A thyristor's cathode current, 79 A rms, has to cross from the plate on top of the chip to a track beside it. Origin: centre of that plate's top face, y toward the track.

The plate is 8 mm square, but only x −4 to 0 is free; a trigger post and the gate use the rest. The track's top lies 1.2 mm lower, from x −4.6 to 0.4 and y 6.5 to 15.5. In between are the chip's rim, at y = 5.15 and 0.4 mm down, and another track ending at y = 5.5. Both can differ from your part by 1200 V: keep 1.5 mm away where you cross them, in gel. A terminal of a third pole passes 3.3 mm above the origin's level from y = 6.75 on, and stands at x = 1; keep 1 mm from it.

Both ends are soldered. Faults reach 11,250 A²s. One per module, 100,000 a year.

I use a copper strip 4 mm wide and 1 mm thick, which fills the free half of the plate and stays 1 mm from the terminal beside it. Its 4 mm² warms by under 5 K in the fault, even from 125 °C.

A straight strip would pass too close to the chip's rim, so it rises 1.5 mm on a 45° ramp, crosses the rim and comes down to the track. The nearest point is the descending ramp, about 1.7 mm from the rim. The crest's top is at 2.5 mm, and the strip is already falling where the terminal passes over.

The ends are level for soldering: about 5.8 mm of flat on the plate and 4.9 mm on the track, ending at y = 14. The arch can also flex a little as the copper warms. Bends have a 0.8 mm inner radius. A progressive die trims and arches it; bare copper takes the solder.

The part in CadQuery (millimetres):

```python
"""Cathode bridge 2.

x = 0 is the middle of the strip, which lies at x = -2 from the plate's centre; y and z are as in the brief.
"""

import math

import cadquery as cq

BASE_T = 3
TERMINAL_T = 1
BEND_R = 0.8
CERAMIC_T = 0.63
FOIL_T = 0.3
TRACK_Z = BASE_T + FOIL_T + CERAMIC_T
CIRCUIT_Z = TRACK_Z + FOIL_T
CHIP_T = 0.4
CAP = 8
MOLY_T = 0.4
CHIP_Z = CIRCUIT_Z + MOLY_T
CATHODE_Z = CHIP_Z + CHIP_T
BRIDGE_Z = CATHODE_Z + MOLY_T
BRIDGE_T, BRIDGE_W, BRIDGE_END = 1, 4, 14
ARCH_Y, ARCH_H, CREST_L = 2.3, 1.5, 2.1  # ramps of 45 degrees
BRIDGE_DROPS = [BRIDGE_Z - CIRCUIT_Z - TERMINAL_T, BRIDGE_Z - CIRCUIT_Z]


def arch(drop):
    """Middle line of a bridge, from the chip over its rim to a foot that lies lower by drop."""
    z, crest_end = BRIDGE_T / 2, ARCH_Y + ARCH_H + CREST_L
    return [(-CAP / 2, z), (ARCH_Y, z), (ARCH_Y + ARCH_H, z + ARCH_H), (crest_end, z + ARCH_H),
            (crest_end + ARCH_H + drop, z - drop), (BRIDGE_END, z - drop)]


middle_line = arch(BRIDGE_DROPS[1])
thickness = BRIDGE_T
width = BRIDGE_W

# Sharp-cornered outline, half the thickness to each side of the middle line
half = thickness / 2
miter = half * math.tan(math.radians(45 / 2))
shifts = [0, -miter, -miter, miter, miter, 0]
upper = [(y + s, z + half) for (y, z), s in zip(middle_line, shifts)]
lower = [(y - s, z - half) for (y, z), s in zip(middle_line, shifts)]

strip = (
    cq.Workplane("YZ")
    .workplane(offset=-width / 2)
    .polyline(upper + lower[::-1])
    .close()
    .extrude(width)
)

# Bends: BEND_R inside, concentric outside
inside = [upper[1], lower[2], lower[3], upper[4]]
outside = [lower[1], upper[2], upper[3], lower[4]]
for corners, radius in [(inside, BEND_R), (outside, BEND_R + thickness)]:
    for y, z in corners:
        strip = strip.edges(cq.selectors.NearestToPointSelector((0, y, z))).fillet(radius)

result = strip
```
